- Holds the port stern tube of a small survey boat in line under the hull, and carries the ring that guards the screw.
- Datum: the screw's middle. The shaft rises forward at 10 degrees.
- Stern tube: 12 mm outside, starting 15 mm ahead of the datum.
- Hull bottom: a flat panel, 49 mm above the datum on the shaft's line, rising 12 degrees to port. The tube's axis meets it 280 mm ahead. On the shaft's line it has two 4.5 mm holes for 4.2 mm tapping screws, 70 and 130 mm ahead, and a 15 mm wide slot for the tube, from 242 to 360 mm ahead, whose last 15 mm are plugged from inside.
- Guard ring: slides on from aft. Its hub has a 19.3 mm bore from 17 to 28 mm ahead of the datum; its fork, with a 9.3 mm gap, reaches 46 mm ahead. An M4 cross screw sits 38 mm ahead and 20 mm above the shaft.
- Thrust 50 N; water at 5 m/s, fresh or salt; knocks from weed and slipways.
- 30 a year.

A tube that slopes forward has to meet a panel that tilts sideways, with little drag. Sintered PA12 makes boss, fin and root in one piece without a mould, and epoxy paint seals it.

The boss is 19 mm outside with a 12.4 mm bore, which leaves 0.2 mm all round the tube for adhesive. It supports the tube over about 265 mm, until the axis passes into the hull. Its first 11 mm stand clear of the fin, so the guard's hub can slide on. The fin is 9 mm thick to enter the guard's fork, and has a 4.5 mm cross hole for its screw.

At the panel the root spreads to 32 mm wide and 322 mm long, rounded ahead and tapered aft, for a broad bond. Two tapping screws from inside the hull pull it tight. Their 3.3 mm pilots would leave under 3 mm of wall in the fin, so each sits in a 12 mm wide pod.

CAD program (FreeCAD, mm):

```python
"""Port skeg."""

import math
import FreeCAD as App
import Part
from FreeCAD import Vector


def cos(degrees):
    return math.cos(math.radians(degrees))


def pos(x, y, z):
    return App.Placement(Vector(x, y, z), App.Rotation())


def turn(axis, degrees):
    return App.Placement(Vector(0, 0, 0), App.Rotation(axis, degrees))


X, Y = Vector(1, 0, 0), Vector(0, 1, 0)
SIDES = (-1, 1)
CLEAR = {3: 3.4, 4: 4.5, 5: 5.5, 6: 6.6, 8: 9}  # clearance holes by thread
LEAD_IN = 0.5
KEEL_Z = 105
KEEL_HALF = 85
DEADRISE = 12
JOINT_Y = 1250
PANEL = {s: pos(s * KEEL_HALF, 0, KEEL_Z) * turn(Y, -s * DEADRISE) for s in SIDES}  # outer face of each bottom panel
PILOT = {3.5: 2.8, 4.2: 3.3}  # pilot holes for tapping screws
PILOT_DEPTH = {3.5: 16, 4.2: 14}
SHAFT_X, PROP_Y, PROP_Z, SHAFT_ANGLE = 115, 140, 62, 10
GUARD_D = 84
GUARD_S = (-16, 28)
FORK_R = (11, 29)
GUARD_BOLT = pos(0, -sum(FORK_R) / 2, GUARD_S[1] + 10) * turn(Y, 90)
BOSS_D, BOSS_BORE, BOSS_S, FIN_T = 19, 12.4, 17, 9
SKEG_Y, SKEG_W, SKEG_ROOT, SKEG_SCREWS, POD_SIZE = (163, 485), 32, 7, (210, 270), (12, 34, 18)
SHAFT_U = (SHAFT_X - KEEL_HALF) / cos(DEADRISE)  # the shaft's line, measured up the panel


def bore(shape, places, d, depth):
    """Drills the shape along each place's z, depth to either side of it."""
    drill = Part.makeCylinder(d / 2, 2 * depth, Vector(0, 0, -depth))
    return shape.cut([drill.transformed(place.toMatrix()) for place in places])


def hull_side():
    """All that lies on the wet side of the starboard bottom panel, as seen from the screw's middle."""
    room = Part.makeBox(400, 2 * JOINT_Y, 200, Vector(-200, -JOINT_Y, -200))
    return room.transformed((pos(-SHAFT_X, -PROP_Y, -PROP_Z) * PANEL[1]).toMatrix())


def panel_plane(offset):
    """The starboard panel's plane through the shaft's line, as seen from the screw's middle; y runs from the transom."""
    return pos(-SHAFT_X, -PROP_Y, -PROP_Z) * PANEL[1] * pos(SHAFT_U, 0, offset)


def shaft_plane(s):
    return turn(X, SHAFT_ANGLE - 90) * pos(0, 0, s)


def streamline(aft, fore, width):
    """A plan that is round at its forward end and tapers aft."""
    corners = [
        (Vector(-width / 6, aft, 0), 0),
        (Vector(width / 6, aft, 0), 0),
        (Vector(width / 2, aft + 1.5 * width, 0), 2 * width),
        (Vector(width / 2, fore, 0), 0.45 * width),
        (Vector(-width / 2, fore, 0), 0.45 * width),
        (Vector(-width / 2, aft + 1.5 * width, 0), 2 * width),
    ]
    rounds = []  # start, middle and end of the arc at each corner
    for i, (corner, radius) in enumerate(corners):
        back = corners[i - 1][0] - corner
        ahead = corners[(i + 1) % len(corners)][0] - corner
        back.normalize()
        ahead.normalize()
        half = back.getAngle(ahead) / 2
        inward = back + ahead
        inward.normalize()
        reach = radius / math.tan(half)
        rounds.append((corner + back * reach,
                       corner + inward * (radius / math.sin(half) - radius),
                       corner + ahead * reach))
    edges = []
    for i, (start, middle, end) in enumerate(rounds):
        edges.append(Part.LineSegment(rounds[i - 1][2], start).toShape())
        if corners[i][1] > 0:
            edges.append(Part.Arc(start, middle, end).toShape())
    return Part.Wire(edges)


def make_starboard_skeg():
    """Root, fin and boss for the stern tube in one, with a pod round each screw; the origin is the middle of the screw."""
    fin_s, far, (pod_w, pod_l, pod_h) = GUARD_S[1], SKEG_Y[1] - PROP_Y, POD_SIZE
    screws = [panel_plane(0) * pos(0, y, 0) for y in SKEG_SCREWS]

    boss = Part.makeCylinder(BOSS_D / 2, far - BOSS_S)
    aft_rim = [e for e in boss.Edges if isinstance(e.Curve, Part.Circle) and e.CenterOfMass.z < 1]
    boss = boss.makeChamfer(LEAD_IN, aft_rim).transformed(shaft_plane(BOSS_S).toMatrix())

    fin = Part.makeBox(FIN_T, GUARD_D, far - fin_s, Vector(-FIN_T / 2, -GUARD_D, 0))
    fin = fin.transformed(shaft_plane(fin_s).toMatrix())

    top = streamline(*SKEG_Y, SKEG_W)
    bottom = streamline(SKEG_Y[0] + 2, SKEG_Y[1] - 4 * SKEG_ROOT, SKEG_W - 2 * SKEG_ROOT)
    root = Part.makeLoft([top.transformed(panel_plane(0).toMatrix()),
                          bottom.transformed(panel_plane(-SKEG_ROOT).toMatrix())], True, True)

    pod = Part.Face(streamline(-0.7 * pod_l, 0.3 * pod_l, pod_w)).extrude(Vector(0, 0, -pod_h))
    pods = [pod.transformed(screw.toMatrix()) for screw in screws]

    skeg = boss.multiFuse([fin, root] + pods).removeSplitter()
    skeg = skeg.common(hull_side()).removeSplitter()

    tube = Part.makeCylinder(BOSS_BORE / 2, 2 * far)
    skeg = skeg.cut(tube.transformed(shaft_plane(0).toMatrix()))
    skeg = bore(skeg, screws, PILOT[4.2], PILOT_DEPTH[4.2])
    skeg = bore(skeg, [shaft_plane(0) * GUARD_BOLT], CLEAR[4], FIN_T)
    return skeg


shape = make_starboard_skeg()

result = shape.mirror(Vector(0, 0, 0), X)
Part.show(result)
```
